Core of a sensor basin tap, for mixing and shut-off; 20,000 a year. Datum: column axis, x forward, z up from the hood's edge; the foot's face is at z = 1.

- Below: M32x1.5 shank, bore 27, its top at z = 10.5. Inside it, two M8x0.75 hose spigots at x −1, y ±6.5.
- Above: M20x1 solenoid cartridge at x −9.5, reaching 21.5 mm deep; riser foot, 9.3 mm, at x 7.5, 11 mm deep.
- Across: mixing spindle along y at x −1, z 37, stepped 11.8, 9.45 and 7.95 mm; M5 dog screw from above at y 17.
- Front: sensor case 24 × 34 mm, back at x 11.5, centre z 30.5; M3 screw at y −8.2, z 52.
- Outside: hood bore 45 mm, seated at z = 3; M4 screw at z 13.5, 30° off the rear towards −y.
- 5.8 mm plugs pass from the case to the shank and to the top.

It sees 10 bar, 16 bar at proof, and 24 N·m from the hood.

The neighbours leave a cylinder crowded with bores, so I turn it from CW617N bar and drill it from its top, foot and sides.

The outside is 44.8 mm, 0.1 mm clear of the hood all round, on a 47 mm foot whose rim carries the hood. A groove 41.8 mm across squeezes a 2 mm O-ring by 20%.

Every waterway is a straight drilling. A 4 mm hole joins the spindle's bore to the solenoid's chamber. A 5 mm gallery at z 28.5 takes water from the valve to the riser, with a threaded mouth at the rear for a plug.

The thinnest wall under pressure, 1.05 mm, lies between the riser's port and the recess for the sensor's screw. At 16 bar it carries 1.6 × 9.5 / 2.1 = 7 MPa.

The spindle's bore steps down from 12 to 9.5 to 8 mm, so the inner O-ring passes the inlet holes unsqueezed. Five ticks round its mouth show the setting.

CAD program (FreeCAD, mm):

```python
"""Valve body."""

from math import radians, tan
import FreeCAD as App
import Part
from FreeCAD import Vector

WALL = 3.5
WINDOW_Z = 30.5
SKIRT = [(47.6, 3), (45, 66)]  # its step sits on the body's rim, and its bore bears on the body's whole height
SCREW_Z = 13.5
SCREW_TURN = 210
BODY_D, BODY_Z, BODY_TOP, EDGE, LEAD = 44.8, 1, 64, 0.5, 0.4
FOOT_D, FOOT_TOP, BODY_GROOVE = 47, SKIRT[0][1], (41.8, 4.5, 2.7)  # the flat foot stands on the base seal, and its rim carries the hood
BODY_OUTLINE = [(FOOT_D, BODY_Z), (FOOT_D, FOOT_TOP), (BODY_D, FOOT_TOP), (BODY_D, BODY_TOP - EDGE), (BODY_D - 1, BODY_TOP)]
SHANK_D = 32
SHANK_TOP = 10.5
SHANK_RELIEF = (32.4, SHANK_TOP - 2, 2)
SPINDLE_X, SPINDLE_Z, PORT_Y, WAY_D, GALLERY_Z = -1, 37, 6.5, 5, 28.5
SOLENOID_X, RISER_X, FEED_X, FEED_D, FEED_L, DROP_D = -9.5, 7.5, -2.1, 4, 9, 4.5
HOSE_PORT = [(9.5, 6), (8, 14), (7.25, 15.5), (WAY_D, SPINDLE_Z - SHANK_TOP)]  # M8x0.75 hose spigot
SOLENOID_PORT = [(20.5, 6), (20, 13), (19, 17), (8.5, 22.5), (DROP_D, BODY_TOP - GALLERY_Z)]  # M20x1 cartridge
RISER_PORT = [(9.5, 12), (DROP_D, BODY_TOP - GALLERY_Z)]
SPINDLE_PORT, PILOT_LEAD = [(12, 8.4), (9.5, 34.4), (8, 46.5)], 0.65  # each ring passes the cross holes unsqueezed
GALLERY = [(6, 8), (WAY_D, BODY_D / 2 + RISER_X + 1)]
SCREW_HOLE = [(4, 7.5), (3.3, 10)]
LEAD_HOLE, SUPPLY_HOLE = 9, (10.3, 2, 24)  # passes the supply lead's plug from the pocket into the shank
COIL_HOLE_D, COIL_HOLE = 7, (12, 8.2, 38)  # passes the solenoid's plug upward, and keeps its lead out of the hood's way
TICKS, TICK_W, TICK_FROM, TICK_TO, TICK_Y = 5, 1, 7.5, 9, 20.6  # the scale that the spindle's slot points to
SWING = 45
STOP_Y = 17
DOG_TIP = 4
STOP_SCREW_L = 10
STOP_SEAT = SPINDLE_Z + DOG_TIP + STOP_SCREW_L
STOP_PORT = [(7, BODY_TOP - STOP_SEAT), (5, BODY_TOP - SPINDLE_Z)]
POCKET_X = 11.5
CASE_W = 24
CASE_H = 34
CASE_R = 2.5
CASE_PLAY = 0.2
LUG = (-8.2, 21.5)
LUG_SLOT = 8
LUG_HOLE = [(3, 7.5), (2.5, 9)]
SENSOR = App.Placement(Vector(POCKET_X, 0, WINDOW_Z), App.Rotation(Vector(1, 1, 1), 120))
SPINDLE = App.Placement(Vector(SPINDLE_X, 0, SPINDLE_Z), App.Rotation(Vector(1, 0, 0), -90))
SCREW = App.Placement(Vector(0, 0, SCREW_Z), App.Rotation(Vector(0, 0, 1), SCREW_TURN)) * App.Placement(
    Vector(0, 0, 0), App.Rotation(Vector(0, 1, 0), 90)
)
PLUG = App.Placement(Vector(-BODY_D / 2, 0, GALLERY_Z), App.Rotation(Vector(0, 1, 0), -90))
FLIP = App.Placement(Vector(0, 0, 0), App.Rotation(Vector(1, 0, 0), 180))


def at(x, y, z):
    return App.Placement(Vector(x, y, z), App.Rotation())


def turned(outline):
    """The solid inside a line of (diameter, z) points."""
    points = [(0, outline[0][1]), *((d / 2, z) for d, z in outline), (0, outline[-1][1])]
    points = [Vector(x, 0, z) for x, z in dict.fromkeys(points)]
    face = Part.Face(Part.makePolygon(points + points[:1]))
    return face.revolve(Vector(0, 0, 0), Vector(0, 0, 1), 360)


def stepped(steps, *leads, point=False):
    """A stepped bore down from z = 0, with 30 degree lead-ins at its first steps and a drill's point."""
    outline, top = [], 0
    for (d, depth), lead in zip(steps, leads + (0,) * len(steps)):
        outline += [(d + 2 * lead, -top), (d, -top - lead / tan(radians(30))), (d, -depth)]
        top = depth
    return turned(outline + [(0, -top - 0.3 * d)] * point)


def groove(d, z, width):
    base = Vector(0, 0, z)
    return Part.makeCylinder(d / 2 + 5, width, base).cut(Part.makeCylinder(d / 2, width, base))


def slot(length, width, height):
    """A round-ended bar along x, up from z = 0."""
    r = width / 2
    x = length / 2 - r
    outline = [
        Part.LineSegment(Vector(-x, -r, 0), Vector(x, -r, 0)),
        Part.Arc(Vector(x, -r, 0), Vector(x + r, 0, 0), Vector(x, r, 0)),
        Part.LineSegment(Vector(x, r, 0), Vector(-x, r, 0)),
        Part.Arc(Vector(-x, r, 0), Vector(-x - r, 0, 0), Vector(-x, -r, 0)),
    ]
    return Part.Face(Part.Wire([c.toShape() for c in outline])).extrude(Vector(0, 0, height))


body = (
    turned(BODY_OUTLINE)
    .cut(groove(*BODY_GROOVE))
    .cut(turned([(SHANK_D, BODY_Z), (SHANK_D, SHANK_RELIEF[1]), SHANK_RELIEF[:2], (SHANK_RELIEF[0], SHANK_TOP)]))
)
for place, bore in (
    *((at(SPINDLE_X, y, SHANK_TOP) * FLIP, stepped(HOSE_PORT, LEAD)) for y in (-PORT_Y, PORT_Y)),
    (SPINDLE * at(0, 0, BODY_D / 2), stepped(SPINDLE_PORT, 0, LEAD, PILOT_LEAD)),
    (at(SOLENOID_X, 0, BODY_TOP), stepped(SOLENOID_PORT, LEAD, 0, 0, LEAD, point=True)),
    (at(FEED_X, 0, BODY_TOP - SOLENOID_PORT[2][1]), stepped([(FEED_D, FEED_L)], point=True)),
    (at(RISER_X, 0, BODY_TOP), stepped(RISER_PORT, LEAD, point=True)),
    (PLUG, stepped(GALLERY, point=True)),
    (at(SPINDLE_X, STOP_Y, BODY_TOP), stepped(STOP_PORT)),
    (SCREW * at(0, 0, BODY_D / 2), stepped(SCREW_HOLE, point=True)),
    (at(*SUPPLY_HOLE[:2], SHANK_TOP) * FLIP, stepped([(LEAD_HOLE, SUPPLY_HOLE[2] - SHANK_TOP)])),
    (at(*COIL_HOLE[:2], BODY_TOP), stepped([(COIL_HOLE_D, BODY_TOP - COIL_HOLE[2])])),
    (SENSOR * at(*LUG, 0), stepped(LUG_HOLE, point=True)),
):
    bore.Placement = place
    body = body.cut(bore)

lug_slot = slot(2 * (LUG[1] - CASE_H / 2) + LUG_SLOT, LUG_SLOT, BODY_D / 2)
lug_slot.Placement = SENSOR * App.Placement(Vector(LUG[0], CASE_H / 2, 0), App.Rotation(Vector(0, 0, 1), 90))

pocket_w, pocket_h = CASE_W + 2 * CASE_PLAY, CASE_H + 2 * CASE_PLAY
pocket = Part.makeBox(BODY_D / 2, pocket_w, pocket_h, Vector(POCKET_X, -pocket_w / 2, WINDOW_Z - pocket_h / 2))
pocket = pocket.makeFillet(CASE_R, [e for e in pocket.Edges if e.BoundBox.XLength > 1 and e.BoundBox.YLength < 1 and e.BoundBox.ZLength < 1])
pocket = pocket.fuse(lug_slot).removeSplitter()

result = body.cut(pocket)
for i in range(TICKS):
    turn = App.Rotation(Vector(0, 0, 1), 90 - SWING + i * 2 * SWING / (TICKS - 1))
    tick = slot(TICK_TO - TICK_FROM + TICK_W, TICK_W, WALL)
    tick.Placement = SPINDLE * App.Placement(Vector(0, 0, TICK_Y), turn) * at((TICK_FROM + TICK_TO) / 2, 0, 0)
    result = result.cut(tick)

result = result.removeSplitter()
Part.show(result)
```
